We need the printed face for a steamer's control panel, which is 1 mm stainless sheet. Take x = 0 on the controls' centre line and z = 0 at the panel's lower edge.

The panel is flat from x = -35.8 to beyond x = 50, and 154 mm high. From x = 36.5 rightward a cover's folded edge hangs in front of it, 0.8 mm away at the nearest.

Openings in the panel: lamp 6 mm at z = 120; display 52 x 19 at z = 100; four keys, 13.6 mm square on a 17 mm pitch, at z = 76.5; snap-in switches, 19.2 x 13 at z = 46 and 28.5 x 22 at z = 22. The display's and the keys' openings have corners of 3 mm radius. The switches' rims are 21 x 15 and 31 x 25. Their catches stand 0.5 mm beyond each end of the cut-out and grip 1.5 mm in all. Greasy fingers, wet cloths. 1,500 a year.

The switches' catches grip 1.5 mm and the panel is 1 mm, so the label is 0.5 mm thick. That also lets it slip behind the cover's edge, which hangs 0.8 mm off the panel. It runs to x = 44.5, 8 mm behind that edge, so its right side cannot be picked up by a cloth.

PET sheet with an adhesive back stands grease and wiping. A steel-rule die cuts outline and openings in one stroke, which suits this number. The die needs webs of some width; the narrowest, between the first key and the left edge, is 35.5 - 25.5 - 6.8 = 3.2 mm.

Lamp, display and key openings match the panel. The two switch openings are 1.4 mm longer than the panel's. The catches stand out 0.5 mm at each end and would otherwise scrape the label as the switch goes in; 0.7 mm lets them pass. The rims still cover the openings, by 0.2 mm at each end of the small switch and 0.55 mm at the large one.

The part in OpenSCAD (millimetres):

```openscad
// Panel label.
//
// x is measured from the machine's left side, so the controls' centre line, the brief's x = 0,
// stands at x = 476.5. z is the brief's. The panel's face lies on y = 10, and y runs to the rear.

$fn = 96;

W = 533;
H = 155;
T = 1;
RECESS = 10;
RECESS_X = 430;
PANEL_X = 476.5;
LABEL_T = 0.5;
LAMP_Z = 120;
DISPLAY_Z = 100;
KEY_Z = 76.5;
BUTTON_Z = 46;
ROCKER_Z = 22;
DISPLAY = [52, 19];
KEY = 13;
KEY_PITCH = 17;
LAMP_D = 6;
BUTTON_CUT = [19.2, 13];
ROCKER_CUT = [28.5, 22];

// A plane that looks toward the cook: its x to the right, its y up.
module front(x, y, z) {
    translate([x, y, z]) rotate([90, 0, 0]) children();
}

module block(x, y, z) {
    translate([x[0], y[0], z[0]])
        cube([x[1] - x[0], y[1] - y[0], z[1] - z[0]]);
}

module rounded_rect(size, r) {
    offset(r = r) square([size[0] - 2 * r, size[1] - 2 * r], center = true);
}

module panel_openings(y, more = 0) {
    front(PANEL_X, y, 0)
        linear_extrude(height = 4 * T, center = true) {
            translate([0, DISPLAY_Z]) rounded_rect(DISPLAY, 3);
            for (i = [0:3])
                translate([(i - 1.5) * KEY_PITCH, KEY_Z])
                    rounded_rect([KEY + 0.6, KEY + 0.6], 3);
            translate([0, LAMP_Z]) circle(d = LAMP_D);
            for (cut = [[BUTTON_Z, BUTTON_CUT], [ROCKER_Z, ROCKER_CUT]])
                translate([0, cut[0]])
                    square([cut[1][0] + more, cut[1][1]], center = true);
        }
}

module label() {
    difference() {
        block([RECESS_X + RECESS + 1, W - 12], [RECESS - LABEL_T, RECESS], [2, H - 3]);
        panel_openings(RECESS, 1.4);
    }
}

label();
```
